This part runs 6 mm straight back with the magnet's armature, closes a three-pole contactor's main contacts after 4 mm, and lets no arc gas pass between poles. Measured from the middle pole and the housing's stop face, three bridges, 8 x 2.5 mm at the waist, seat 11.5 mm ahead at 20 mm pitch, each under an 8 mm long spring; two signal bridges lie 36.5 mm to the right, 19.1 mm ahead and 18.6 mm behind, the rear one lifting after 1.5 mm; and the 24 mm thick armature hangs 7.5 mm to the right on a 4 mm pin 16.5 mm behind. Two return springs, 6.8 mm wide inside, press on its back 12 mm to the left and 27 mm to the right, 11.8 mm behind; two 6.6 mm square holes in the cap, 0.5 and 10.5 mm to the right, pass its prongs, which reach 35 mm ahead to drive an add-on block. Its main part runs in a 54 x 9.4 mm way through both phase walls, above 10.8 x 33 mm openings in the chamber floors with 15.5 x 36.5 mm sleeves, 7.5 mm deep, behind; springs load it with 66 N, the magnet may reach 125 °C, and 200,000 are made yearly.

One moulding holds every bridge, so all three poles move together. Glass-filled PBT takes up little water, so the sliding fits hold, and the grade is flame retardant. The mould parts on the middle plane and forms the bridge windows directly; only the armature pin's holes need a slide.

The body is 53.4 x 9 mm, which leaves 0.3 and 0.2 mm a side in its way. Each main window is 8.3 mm wide at the seat, to guide the bridge's waist, and wider in front, where the bridge goes in.

The way leaves holes between poles, so the carrier brings its own shutters. Shields of 15 x 36 mm overlap the floor openings by about 2 and 1.5 mm, and also form the front stop. They lie on the floors only at rest, though: when the contacts part, the shields are still 4 mm back, in the sleeves, with about 0.25 mm a side. That throttles the arc gas but does not stop it all, so the need for none is not fully met; before release, a short-circuit test must show that what leaks into the room behind cannot start an arc between poles. Barriers 1.2 mm thick and 15 mm long cover the 9.4 mm gaps in the phase walls.

Two 2.8 mm cheeks, 27.2 mm apart, hold the armature's pin. They share the 66 N unequally: the main springs give 49 N of it, centred 7.5 mm to the left of the pin's middle, and the front signal bridge's spring 2.5 N, 29 mm to the right. The left cheek takes 33 + (49 x 7.5 - 2.5 x 29) / 27.2 = 44 N, or 44 / (4 x 2.8) = 4 MPa, which is still little for this plastic at 125 °C.

CAD program (FreeCAD, mm):

```python
"""Carrier, drawn at rest.

x runs to the right from the middle pole, y up from the carrier's middle plane, z forward from the panel.
The housing's stop face, from which the brief measures, lies at z = STOP = 75.5.
"""

import math

import FreeCAD as App
import Part
from FreeCAD import Vector

DRAFT, WALL, THIN, PLAY, SLIP = 0.5, 2, 1.5, 0.3, 0.2
LEFT = -30
RIGHT = 45
MID = (LEFT + RIGHT) / 2
POLES, PHASE_WALLS, AUX_X = (-20, 0, 20), (-10, 10), 36.5
CAP_Z = 101
STROKE, GAP, NC_WIPE = 6, 4, 1.5
STACK = 24
YOKE = 9
POLE_FACE = 39.5
ARMATURE_H = 18
ARMATURE_Z = POLE_FACE + STROKE + ARMATURE_H
PIN_D = 4
ARMATURE_PIN = 30
RETURN_X, SPIGOT_D, SPIGOT_H = (MID - 19.5, MID + 19.5), 6.4, 2.4
SHELF = 77.5
SHELF_T = 2
STRIP_T = 2.5
TIP_T = 1.5
BRIDGE = dict(length=31, width=10, waist=8, t=2.5, peg=(4.4, 1))
BRIDGE_Z = SHELF + STRIP_T + 2 * TIP_T + GAP
NO_Z = 89
NC_Z = 60.5
LUG_T = 2
AUX_TIP_T = 0.8
AUX_BRIDGE = dict(length=23, width=6, waist=4.2, t=0.6, peg=(3, 0.35))
NO_BRIDGE_Z, NC_BRIDGE_Z = NO_Z + 2 * AUX_TIP_T + GAP, NC_Z - LUG_T - 2 * AUX_TIP_T
MAIN_SPRING = (0.75, 6.5, 4, 10.5, 8)
AUX_SPRING = (0.35, 4, 6, 10.5, 7)
CARRIER_T, CARRIER_W, TOWER_W, CHEEK, SHIELD, BARRIER = 9, 53.4, 9.4, 2.8, (15, 36), (1.2, 15)
BEAM, STOP, PIN_SEAT = ARMATURE_Z + SLIP, SHELF - SHELF_T, PIN_D + 0.15
CARRIER_TOP, BARRIER_TOP, NECK_Z = CAP_Z - THIN - PLAY, CAP_Z + STROKE - PLAY, STOP - STROKE - 0.5
TOWER_Z = (NC_BRIDGE_Z - AUX_BRIDGE["t"] - AUX_SPRING[4] - THIN, NO_BRIDGE_Z + AUX_BRIDGE["t"] + AUX_SPRING[4] + THIN)
WINDOW_X, PRONG_W, PRONG_PITCH, PUSHER_Z = 5.5, 6, 10, 110.5


def span(width, middle=0):
    return middle - width / 2, middle + width / 2


def inset(ends, by):
    return ends[0] + by, ends[1] - by


def pad(x, y, z, angle=DRAFT):
    """A rectangular pad or pocket between three pairs of limits; it narrows by the draft angle from y[0] to y[1]."""
    by = abs(y[1] - y[0]) * math.tan(math.radians(angle))
    low, high = (x, z), (inset(x, by), inset(z, by))
    if y[0] > y[1]:
        low, high = high, low
    (x1, z1), (x2, z2) = low, high
    return Part.makeWedge(x1[0], min(y), z1[0], z2[0], x2[0],
                          x1[1], max(y), z1[1], z2[1], x2[1])


def boss(d, ends, x=0, angle=5):
    """A round boss that narrows by the draft angle on the way down from ends[0] to ends[1]."""
    height = ends[0] - ends[1]
    tip = d / 2 - height * math.tan(math.radians(angle))
    return Part.makeCone(d / 2, tip, height, Vector(x, 0, ends[0]), Vector(0, 0, -1))


def both_sides(shape):
    return shape.fuse(shape.mirror(Vector(0, 0, 0), Vector(0, 1, 0)))


def bridge_window(bridge, spring, wipe=0):
    """A carrier window above the bridge's seat: narrow where it guides the waist, wide where the bridge goes in, with a pip for the spring."""
    half, roof, guide = (0, CARRIER_T / 2), wipe + bridge["t"] + spring[4], bridge["t"] + STROKE - GAP + 0.5
    window = pad(span(bridge["waist"] + PLAY), half, (0, guide + 1), -DRAFT)
    window = window.fuse(pad(span(bridge["width"] + PLAY), half, (guide, roof), -DRAFT))
    return both_sides(window).cut(boss(bridge["peg"][0], (roof + 1, roof - 1)))


half, core = (0, CARRIER_T / 2), (CARRIER_T / 2, WALL / 2)
tower, ribs = span(TOWER_W, AUX_X), (0.5 - CARRIER_W / 2, *PHASE_WALLS, CARRIER_W / 2 - 0.5)
windows = [bridge_window(BRIDGE, MAIN_SPRING).translated(Vector(x, 0, BRIDGE_Z)) for x in POLES]
windows.append(bridge_window(AUX_BRIDGE, AUX_SPRING).translated(Vector(AUX_X, 0, NO_BRIDGE_Z)))
nc_window = bridge_window(AUX_BRIDGE, AUX_SPRING, NC_WIPE).rotated(Vector(0, 0, 0), Vector(0, 1, 0), 180)
windows.append(nc_window.translated(Vector(AUX_X, 0, NC_BRIDGE_Z + NC_WIPE)))

carrier = pad(span(CARRIER_W), half, (BEAM, CARRIER_TOP))
pads = [pad((MID, AUX_X), half, (BEAM, NECK_Z - PLAY)),  # passes behind the wall to the auxiliaries
        pad(tower, half, TOWER_Z)]
for side in (1, -1):
    pads.append(pad(span(CHEEK, MID + side * (STACK / 2 + SLIP + CHEEK / 2)), half, (ARMATURE_Z - YOKE, BEAM + 1)))
carrier = carrier.multiFuse(pads).removeSplitter()

# Cored to a web and ribs
cores = []
for x in zip(ribs, ribs[1:]):
    for z in ((BEAM + WALL, STOP - WALL), (STOP, BRIDGE_Z - WALL)):
        cores.append(pad(inset(x, 1), core, z))
for x in [x + side * 2.1 for x in PHASE_WALLS for side in (1, -1)]:
    cores.append(pad(span(2.2, x), core, (BRIDGE_Z, CARRIER_TOP - WALL)))
cores.append(pad(inset(tower, WALL), core, (NC_BRIDGE_Z + NC_WIPE + WALL, NO_BRIDGE_Z - WALL)))
for pocket in cores:
    carrier = carrier.cut(pocket)

# At rest the shields lie on the chambers' floors, as the front stop; further back they run in the sleeves.
# The barriers cover the gaps in the phase walls over the whole stroke
for x in POLES:
    carrier = carrier.fuse(pad(span(SHIELD[0], x), (0, SHIELD[1] / 2), (STOP - WALL, STOP + 0.04)))
for x in PHASE_WALLS:
    carrier = carrier.fuse(pad(span(BARRIER[0], x), (0, BARRIER[1] / 2), (STOP - WALL, BARRIER_TOP)))
carrier = carrier.removeSplitter()

# The prongs fill their holes in the cap; an add-on block couples to their notches
for x in span(PRONG_PITCH, WINDOW_X):
    carrier = carrier.fuse(pad(span(PRONG_W, x), (0, PRONG_W / 2), (CARRIER_TOP - 1, PUSHER_Z), 0))
    carrier = carrier.cut(pad(span(PRONG_W - 2 * THIN, x), (PRONG_W / 2, WALL / 2), (CAP_Z + STROKE, PUSHER_Z - THIN), 0))

carrier = both_sides(carrier.removeSplitter()).removeSplitter()
for window in windows:
    carrier = carrier.cut(window)
for x in RETURN_X:
    carrier = carrier.fuse(boss(SPIGOT_D, (BEAM + 0.5, BEAM - SPIGOT_H), x))
pin_start = MID - (ARMATURE_PIN + 1) / 2
carrier = carrier.cut(Part.makeCylinder(PIN_SEAT / 2, ARMATURE_PIN + 1,
                                        Vector(pin_start, 0, ARMATURE_Z - YOKE / 2), Vector(1, 0, 0)))

result = carrier.removeSplitter()
Part.show(result)
```
